Behind a wall-hung inverter sits a sheet-metal air duct. Its upper end is held elsewhere; two of these parts tie its lower end to the housing, one on each side. With two a unit, we need 120,000 a year.

Datum is the midpoint between two M4 threads in the housing's flat rear face, 32 mm apart on a level line; y is up. The duct's inner face is parallel to the housing's, 86.8 mm behind it. One M4 screw comes through it from outside at x=0, y=-23, when the inside is hard to reach.

A rubber foot between duct and wall pushes toward the housing. At four times the unit's weight this puts about 180 N on the part at that screw.

Keep within 28 mm of the mid-line, because a fan's air rises beside it, and between y=-55 and y=28. The part stands in outside air, damp at times, from -25 to 60 °C, for 15 years.

This is a spacer 86.8 mm high with a screwed face at each end, so I bend it from one strip: a Z of 1.5 mm 5052-H32 aluminium, 48 mm wide, pierced and blanked in one stroke and then bent twice. The alloy stands outside air without a coating.

The foot points up and the tab points down. Nothing then lies behind the two foot screws, and a driver reaches them straight from the rear before the duct goes on. The foot's holes are 5 mm, which gives the M4 screws 0.5 mm of play all round.

The tab has a 5.4 mm hole for a clinch nut, as the last screw is driven blind from outside.

The foot begins to bear on the housing where its bend ends, 14 mm above that screw. With 180 N there, the strip sees at most 180 × 14 = 2,520 N mm on 48 × 1.5² / 6 = 18 mm³, or 140 MPa. This temper yields near 195 MPa.

The part in build123d (millimetres):

```python
"""Shroud stay. Holds the lower end of the shroud, the air duct, to the housing, and takes the push of a wall foot.
The datum between the housing's two threads lies at (0, -128, -86) here; y is up, and the wall lies toward -z."""

from build123d import *

M4_WIDE = 5
BACK = -86
SHROUD_BACK = -174
SHROUD_THICK = 1.2
SHROUD_FLOOR = SHROUD_BACK + SHROUD_THICK
SHEET = 1.5
SHEET_BEND = 1.5
CLINCH_SHANK = 5.4
STAY_Y = -140
STAY_WIDE = 48
STAY_FLANGE = 20
STAY_CORNER = 3
STAY_HOLES, STAY_NUT_Y = [(-16, STAY_Y + 12), (16, STAY_Y + 12)], STAY_Y - 11


def bent(points, thick, radius):
    """The section of a bent sheet along its middle line."""
    with BuildSketch() as section:
        with BuildLine():
            FilletPolyline(*points, radius=radius + thick / 2)
        trace(line_width=thick)
    return section.sketch


STAY_PATH = [(STAY_Y + STAY_FLANGE, BACK - SHEET / 2), (STAY_Y + SHEET / 2, BACK - SHEET / 2),
             (STAY_Y + SHEET / 2, SHROUD_FLOOR + SHEET / 2), (STAY_Y - STAY_FLANGE, SHROUD_FLOOR + SHEET / 2)]

with BuildPart() as stay:
    extrude(Plane.YZ * bent(STAY_PATH, SHEET, SHEET_BEND), amount=STAY_WIDE / 2, both=True)
    ends = stay.edges().filter_by(Axis.Z).group_by(Axis.Y)
    fillet(ends[0] + ends[-1], STAY_CORNER)
    with Locations(*[(*at, BACK) for at in STAY_HOLES]):
        Hole(M4_WIDE / 2, SHEET)
    with Locations((0, STAY_NUT_Y, SHROUD_FLOOR + SHEET)):
        Hole(CLINCH_SHANK / 2, SHEET)

result = stay.part
```
